Four keyed hubs in each robot must be kept from sliding off their shafts, and I want one part for all of them: 240 a year.

| Hub | Shaft | Bore mouth | Shaft end lies back by |
|---|---|---|---|
| Pinion | 40 mm | 40 mm | 5 mm |
| Motor pulley | 35 mm | 36.6 mm | 1 mm |
| Screw pulley | 25 mm | 26.6 mm | 1 mm |
| Brake hub, 44 mm outside | 22 mm | 22 mm | 1 mm |

Each shaft has an M10 thread in its end. The brake hub sits inside a fixed bore of 52 mm, which must not be touched. The keys carry all torque; along the shaft there is only the hub's own weight, 5 kg at most. The shafts turn at up to 1,500 rpm, indoors.

One disc has to cover the largest bore mouth, 40 mm, and still turn freely in the 52 mm bore. A diameter of 48 mm does both: it overlaps the pinion's face by 4 mm, except at the keyway, and leaves 2 mm of air at the brake.

It is laser cut from 6.35 mm S235 sheet and blackened. The centre hole is 11 mm, the normal clearance for M10. Because every shaft end lies back from its hub's face, the disc always bears on the hub and never on the shaft.

The load is about 50 N, so the thickness is generous. It is there so that the disc stays flat when the screw is tightened over the hollow. The screw needs only a moderate torque, since it drives nothing. A flat disc with no recess can also be fitted either way round.

The part in CadQuery (millimetres):

```python
"""End washer."""

import cadquery as cq

T6 = 6.35
CLEAR = {3: 3.4, 4: 4.5, 5: 5.5, 6: 6.6, 8: 9, 10: 11, 12: 13.5, 16: 17.5, 20: 22}
END_WASHER_D = 48

result = (
    cq.Workplane("XY")
    .circle(END_WASHER_D / 2)
    .circle(CLEAR[10] / 2)
    .extrude(T6)
)
```
